Closing the foot end of the hammer's tilt cylinder is this part's first job; slowing the piston there is its second. Datum: the foot pin's centre. The eye's flat root, 70 mm square, is at 100 mm, and the barrel, 140 mm outside and 120.2 mm inside, begins at 198 mm. The piston's face comes to 213 mm in normal travel and needs a firm stop a few millimetres beyond. A spear on it, 55 mm in diameter and 45 mm long, enters a floating bronze ring, 74 mm outside and 11 mm long. The ring must be free to lift 2 mm and is kept in by a circlip 2.5 mm thick and 78 mm across. Oil enters through G 3/4, behind the ring. Pressure is 250 bar; the worst pull through eye and barrel is about 635 kN. Forty a year.

Eye and barrel leave 98 mm between them, so the cap is a solid S355 turning of that length, 140 mm across like the barrel. A spigot of 119.8 mm reaches 10 mm further, to 208 mm. It centres the barrel, backs the weld and stops the piston 5 mm past its normal travel.

An 8 mm bevel forms the weld groove. On a mean diameter of 132 mm its throat has about 3,300 mm², so the 635 kN pull gives about 190 MPa.

The bronze ring floats in a 75 mm seat, 18.5 mm deep, with the circlip's groove near the mouth. Behind it a 61 mm pocket takes the spear with room to spare. The port enters there, 33 mm from the eye's end, on a spot face that gives its seal a flat seat.

The floor is 15 mm thick. As a clamped disc it sees 0.75 x 25 x (30.5 / 15)² = 78 MPa at 250 bar.

The part in build123d (millimetres):

```python
"""Medium cap. Its end at the eye lies on z = 0, 100 mm from the foot pin's centre, and z runs toward the rod."""

import math
from collections import namedtuple
from functools import cache
from build123d import *

BOOM_POSE = 72
DIPPER_POSE = 30
HAMMER_POSE, TILT_RANGE = 5.5, (-50, 70)  # tip outward of plumb; travel from there, outward
BOOM_FOOT = (-245, 868)
BOOM_HEAD = (62, 2510)
DIPPER_NOSE = (-2075, 305)
TILT_FOOT = (87, 550)
TILT_HEAD = (-482, 322)  # on the hammer bracket, from the nose pin
Pin = namedtuple("Pin", "d head flat play")
EYE_PLAY = 0.06
EYE_PIN = Pin(70, 110, 50, EYE_PLAY)
Port = namedtuple("Port", "d pitch drill stud face")  # face: the diameter of the spot face that the stud seals on
G34 = Port(26.4, 1.814, 24.5, 16, 45)
FLAT_SPOT, ROUND_SPOT = 1, 4  # the depth of a port's spot face in a block, and in a round piece
Eye = namedtuple("Eye", "r neck foot pin seat ring ball clip socket cup greased")
ARM_EYE = Eye(80, 100, 70, EYE_PIN.d, 105, 40, 49, (109, 2.5), 50, 25, (-1, 0))  # GE 70 ES-2RS, light circlip 105 x 2.5
Cushion = namedtuple("Cushion", "d length groove seat")  # groove: its depth at the tip; seat: the bore that the ring floats in
ARM_SPEAR = Cushion(55, 45, 3, 75)
MEDIUM_NOSE = Cushion(88, 45, 1.6, 105)
POCKET_PLAY = 6
RING_L = 11
RING_LIFT = 2
SNAP_T = 2.5
SNAP_LIP = 3
SNAP_OUT = 1.5
Stud = namedtuple("Stud", "d pitch length shoulder flats")  # shoulder: from the piston's face; flats: across those on the piston, for the wrench
MEDIUM_STUD = Stud(60, 3, 85, 140, 90)
Size = namedtuple("Size", "tube bore rod head circle screws screw collar lap flange spigot cords piston hub socket eye port spear nose stud", defaults=[None])
MEDIUM = Size(140, 120, 80, 180, 152, 12, 12, 110, 50, 45, 90, (20, 70), 170, 0, 110, ARM_EYE, G34, ARM_SPEAR, MEDIUM_NOSE, MEDIUM_STUD)
STROKE_SPARE = 5
WELD_BEVEL, CAP_SPIGOT, CAP_FLOOR, BOLT_ROOM = 8, 10, 15, 20  # the cap's pocket takes the spear; BOLT_ROOM is for the swing cylinders' caps only
CAP_PORT = 33
SIDE = Plane.XZ.location
BOOM = SIDE * Pos(*BOOM_FOOT) * Rot(0, 0, 90 - BOOM_POSE)
DIPPER = BOOM * Pos(*BOOM_HEAD) * Rot(0, 0, DIPPER_POSE + BOOM_POSE - 90)
HAMMER = DIPPER * Pos(*DIPPER_NOSE) * Rot(0, 0, -HAMMER_POSE - DIPPER_POSE)
Y = Vector(0, 1, 0)


def point(frame, *at):
    return (frame * Pos(*at)).position


def facing(at, z, x=None):
    """A place whose z axis points along z."""
    return Plane(origin=at, z_dir=z, x_dir=x).location


def cylinder_span(axis, foot, head, turn):
    """From pin to pin when the link has turned so many degrees about its axis."""
    return (head - axis.position).rotate(axis, turn) + axis.position - foot


Ram = namedtuple("Ram", "size frame length lengths leans start face roll valve straps outlets")


def ram(size, foot, head, pins, axis, travel, face, roll, valve=None, straps=(), outlets=(0, 180)):
    """A cylinder from foot to head; face is its gland's distance from the foot, and outlets are the ways in which its two banjos point."""
    frame = facing(foot, pins, head - foot)
    spans = [cylinder_span(axis, foot, head, turn) for turn in range(travel[0], travel[1] + 1)]
    closed, opened = (pick(span.length for span in spans) for pick in (min, max))
    leans = [math.degrees(math.atan2((head - foot).cross(span).dot(pins), (head - foot).dot(span))) for span in spans]
    start = math.floor(face - size.flange - size.spigot - size.hub - size.piston - (opened - closed) - 2 * STROKE_SPARE - CAP_SPIGOT)
    return Ram(size, frame, (head - foot).length, (closed, opened), (math.floor(min(leans) - 0.5), math.ceil(max(leans) + 0.5)), start, face, roll, valve, straps, outlets)


BOOM_AXIS, DIPPER_AXIS, TILT_AXIS = (Axis(frame.position, Y) for frame in (BOOM, DIPPER, HAMMER))
TILT_RAM = ram(MEDIUM, point(DIPPER, *TILT_FOOT), point(HAMMER, *TILT_HEAD), -Y, TILT_AXIS, TILT_RANGE, 1505, 120, 400, (520,))


def cap_length(r):
    """Without its spigot. It reaches to the eye, or on a swing cylinder as far as its pocket needs."""
    return r.start - r.size.eye.neck if r.valve else CAP_FLOOR + BOLT_ROOM + r.size.spear.length - CAP_SPIGOT


def hole(at, along, d, depth, tap=None, tap_depth=None, pitch=None):
    """A drilled hole; depth is that of its full diameter."""
    given = dict(at=tuple(at), along=tuple(along), d=d, depth=depth, tap=tap, tap_depth=tap_depth, pitch=pitch)
    return {key: value for key, value in given.items() if value is not None}


def port(at, along, thread, depth, length=None):
    """Tapped 3 deeper than its stud is long, or to `length` where that goes through a wall."""
    return hole(at, along, thread.drill, depth, thread.d, length or thread.stud + 3, thread.pitch)


def faced_port(at, along, thread, depth, length=None, sunk=FLAT_SPOT):
    """A port in a raw or round face: it begins on the floor of a spot face, and its hole has a flat bottom."""
    return {**port(Vector(at) + along * sunk, along, thread, depth - sunk, length), "spot": (thread.face, sunk)}


def drills(holes):
    """The room that the drills and taps leave."""
    rooms = []
    for h in holes:
        r, deep = h.get("ream", h["d"]) / 2, h["depth"]
        mouth = [(h["tap"] / 2, 0), (h["tap"] / 2, h["tap_depth"]), (r, h["tap_depth"])] if "tap" in h else [(r, 0)]
        top, end = [(0, 0)], deep + r / math.tan(math.radians(59))
        if "spot" in h:
            face, sunk = h["spot"]
            top, end = [(0, -sunk), (face / 2, -sunk), (face / 2, 0)], deep
        with BuildPart() as room:
            with BuildSketch(Plane.XZ):
                Polygon(*top, *mouth, (r, deep), (0, end), align=None)
            revolve(axis=Axis.Z)
        rooms.append(room.part.moved(facing(h["at"], h["along"])))
    return rooms


def steps(runs, ends=(1, 1), inside=False, start=0):
    """A line of (diameter, z) from runs of (diameter, length), with a chamfer at each end."""
    line, z = [], start
    for d, length in runs:
        line += [(d, z), (d, z + length)]
        z += length
    flare = 2 if inside else -2
    if ends[0]:
        line[:1] = [(line[0][0] + flare * ends[0], start), (line[0][0], start + ends[0])]
    if ends[1]:
        line[-1:] = [(line[-1][0], z - ends[1]), (line[-1][0] + flare * ends[1], z)]
    return line


def grooved(line, grooves):
    """The line with grooves (root diameter, start, width) in its plain runs."""
    for root, start, width in grooves:
        k = next(k for k, (_, z) in enumerate(line) if z > start)
        line = [*line[:k], (line[k][0], start), (root, start), (root, start + width), (line[k][0], start + width), *line[k:]]
    return line


def bored(runs, ends=(1, 1), start=0):
    return steps(runs, ends, True, start)


def turned(outside, inside=None, holes=()):
    """A round piece along z from its outer and inner line."""
    inside, drilled = inside or [(0, outside[0][1]), (0, outside[-1][1])], drills(holes)
    with BuildPart() as piece:
        with BuildSketch(Plane.XZ):
            Polygon(*((d / 2, z) for d, z in outside + inside[::-1]), align=None)
        revolve(axis=Axis.Z)
        if drilled:
            add(drilled, mode=Mode.SUBTRACT)
    return piece.part


SNAP_GROOVE = SNAP_T + 0.15
RING_SEAT = SNAP_LIP + SNAP_T + RING_LIFT + RING_L


def cap_lines(r):
    """Its spigot backs the weld's groove and stops the piston. Inside are the spear's pocket and the seat of the cushion ring."""
    s, length = r.size, cap_length(r)
    end = length + CAP_SPIGOT
    outside = steps([(s.tube, length)], (6, WELD_BEVEL)) + steps([(s.bore - 0.2, CAP_SPIGOT)], (0, 1), start=length)
    pocket = bored([(s.spear.d + POCKET_PLAY, end - RING_SEAT - CAP_FLOOR), (s.spear.seat, RING_SEAT)], (0, 0.5), CAP_FLOOR)
    return outside, [(0, 0), (0, CAP_FLOOR), *grooved(pocket, [(s.spear.seat + 2 * SNAP_OUT, end - SNAP_LIP - SNAP_GROOVE, SNAP_GROOVE)])]


def cap_port(s):
    return faced_port((0, s.tube / 2, CAP_PORT), -Y, s.port, (s.tube - s.spear.d) / 2 + 2, sunk=ROUND_SPOT)


def cap(r):
    return turned(*cap_lines(r), [cap_port(r.size)])


@cache
def make_medium_cap():
    return cap(TILT_RAM)


result = make_medium_cap()
```
